- Lower half of a 40 mm ball joint between two level lamp arms, with wires passing through.
- Datum: centre of the flat joint face; depths run into this half.
- Upper half: its face is 0.55 mm away, on a thrust washer 39 mm across.
- A hollow spindle hangs from it: journal 11.45 mm, then a 0.5 mm washer and a flange 14.8 mm across and 2 mm thick. The washer bears at 4.5 mm depth. The spindle is fitted from the dome side.
- A wave washer 15.8 mm across needs 1.6 mm below the upper half's face.
- Arm: 17.46 mm tube, axis 10.5 mm deep, its end 9 mm from the joint's axis.
- A 4 mm stop pin, 10 mm long, stands 2.7 mm proud at 15 mm radius, 70° from the arm, anticlockwise as one looks at the joint face.
- A 16.04 mm plug closes the dome from 15.5 mm outward.
- Wires: 5.5 mm sleeve.
- Moment: 12.4 N·m. Yearly need: 400.

Everything hangs on a web that the spindle's flange pulls against. It is 4.5 mm thick with an 11.5 mm bore, and 3.45 mm remains under the wave washer's recess, which is 16 mm across and 1.05 mm deep.

Behind the web a 15 mm bore lets the flange in from the dome. It opens to 16 mm at 15.5 mm depth, where the plug presses home on the step. Until then the same opening gives access to the wires' corner.

The arm's socket is 17.6 mm across with a flat floor 9 mm from the axis, which leaves a thin gap for braze. An 8 mm way joins it to the centre. Its axis is 11 mm deep, so its near side, at 7 mm, is level with the flange's back and the sleeve meets no step. The sleeve bends over both ends of the way and twists with the joint, and sharp edges there could chafe through to the mains wires. Both are therefore rounded to 0.4 mm, by hand through the socket and the dome's opening, before the arm is brazed in. The rounding stops 0.1 mm short of the plug's step, which 0.5 mm would run into.

The pin's hole is 3.97 mm for a press fit, 7.3 mm deep. The half is turned from brass C360 bar, then milled and drilled.

The part in FreeCAD (millimetres):

```python
"""Lower elbow. Built dome up, like the upper half, and fitted dome down."""

import FreeCAD as App
import Part
from FreeCAD import Vector
from math import cos, radians, sin, tan

CORD_BORE = 8
BALL_R = 20
ARM_OFFSET = 10.5  # the arms lie 0.8 inside the balls' poles, so that their ends seat on the sockets' floors
SOCKET_D = 17.6
LOWER_FLOOR = 9
SWIVEL_BORE = 16
WAVE_GAP = 1.6
THRUST_T = 0.5
ELBOW_BORE = 11.5
WEB_T = 4.5
FLANGE_BORE = 15
END_PLAY = 0.05  # set on each elbow: the spindle is nipped up by hand, backed off a twentieth of a turn and thread-locked
ELBOW_GAP = THRUST_T + END_PLAY
WAVE_SEAT = WAVE_GAP - ELBOW_GAP
LOWER_WAY = 11
WAY_R = 0.4  # rounds both ends of the cord's way, by hand, and stays clear of the plug's step
PIN_HOLE = 3.97
PIN_DRILL = 3.8
PIN_DEPTH = 7.3
PIN_R = 15
PIN_WAY = -70
PLUG_FROM = 15.5

X = Vector(1, 0, 0)
Z = Vector(0, 0, 1)


def point(d):
    """Length of a 118 degree drill point."""
    return d / 2 / tan(radians(59))


# The dome with its stepped bore
half = Part.makeSphere(BALL_R, Vector(0, 0, 0), Z, 0, 90, 360)
for d, z0, z1 in (
    (SWIVEL_BORE, 0, WAVE_SEAT),
    (ELBOW_BORE, 0, WEB_T),
    (FLANGE_BORE, WEB_T, PLUG_FROM),
    (SWIVEL_BORE, PLUG_FROM, BALL_R + 1),
):
    half = half.cut(Part.makeCylinder(d / 2, z1 - z0, Vector(0, 0, z0)))
half = half.rotated(Vector(0, 0, 0), Z, 180)  # keeps the seam away from the cord's way

# The arm's socket and the cord's way into it
socket = Part.makeCylinder(
    SOCKET_D / 2, BALL_R - LOWER_FLOOR, Vector(LOWER_FLOOR, 0, ARM_OFFSET), X
)
cord_way = Part.makeCylinder(CORD_BORE / 2, BALL_R, Vector(0, 0, LOWER_WAY), X)

# The pin's hole, reamed to PIN_DEPTH over a deeper drilling
pin = Vector(PIN_R * cos(radians(PIN_WAY)), PIN_R * sin(radians(PIN_WAY)), 0)
reamed = Part.makeCylinder(PIN_HOLE / 2, PIN_DEPTH, pin)
drilled = Part.makeCylinder(PIN_DRILL / 2, PIN_DEPTH + 1, pin)
drill_point = Part.makeCone(
    PIN_DRILL / 2, 0, point(PIN_DRILL), pin + Vector(0, 0, PIN_DEPTH + 1)
)

body = half.cut(socket).cut(cord_way).cut(reamed).cut(drilled).cut(drill_point)

# The sleeve bends over both ends of the cord's way, so their edges are rounded
way_edges = [
    edge
    for face in body.Faces
    if isinstance(face.Surface, Part.Cylinder)
    and abs(face.Surface.Radius - CORD_BORE / 2) < 1e-6
    for edge in face.Edges
    if not isinstance(edge.Curve, (Part.Line, Part.LineSegment))
]
result = body.makeFillet(WAY_R, way_edges)
Part.show(result)
```
